A service door in an outdoor observatory wall is built on a welded frame of aluminium box members, 60 mm wide and 45 mm deep, 794 mm wide and 926 mm high outside, and needs its inner face closed. That face lands on a sponge seal round the opening, which it meets along its outer 10 mm, and two latch bodies of 22 mm pass through it 30 mm from the edge away from the hinges, 197 and 757 mm above the lower edge, each with a ring nut drawn up against it. With the door shut, an inductive safety sensor with a range of 4 mm on steel looks at this face from 2.2 mm away, 22 mm from the same edge and 477 mm above the lower one. Gusts load the door with about 1 kPa between -10 and 40 °C, and 12 doors are built a year.

This face has to be flat where the seal lands, stiff enough under a nut, and cheap. It also has to be steel: on aluminium the sensor's range falls to about 0.4 × 4 mm = 1.6 mm, short of the 2.2 mm gap. I choose 0.8 mm galvanised steel DX51D, laser-cut to the frame's outline of 794 × 926 mm with 2 mm corners and painted.

It is bonded to the frame all round with an elastic sealant, because from -10 to 40 °C the aluminium frame grows about 0.5 mm more than the steel over the 926 mm height. That leaves no screw heads under the seal, and the sheet helps to keep the door square, so the frame needs no diagonal. A gust puts 1 kPa × 0.735 m² = 735 N on the whole face. The 60 mm members give the bond ample width for that.

The only holes are two of 22.5 mm for the latch bodies. They lie over the middle of the 60 mm member, so the ring nuts press on sheet that is backed by the box section round the hole.

The part in CadQuery (millimetres):

```python
"""Hatch back, seen from outside with the hinges at -x. x = 0 is the door's middle, y = 0 the ground, 493 below the door's lower edge, and z = 0 the face that meets the seal."""

import cadquery as cq

SKIN = 0.8
HATCH_X = 405
HATCH_LOW = 485
HATCH_TOP = 1427
HATCH_GAP = 8
STILE = 60
LEAF_W = 2 * (HATCH_X - HATCH_GAP)
LATCH_X, LATCH_ROWS, LATCH_D = LEAF_W / 2 - STILE / 2, (690, 1250), 22

result = (
    cq.Workplane("XY")
    .center(0, (HATCH_LOW + HATCH_TOP) / 2)
    .rect(LEAF_W, HATCH_TOP - HATCH_LOW - 2 * HATCH_GAP)
    .extrude(SKIN)
    .edges("|Z")
    .fillet(2)
    .faces(">Z")
    .workplane(origin=(0, 0, 0))
    .pushPoints([(LATCH_X, y) for y in LATCH_ROWS])
    .hole(LATCH_D + 0.5)
)
```
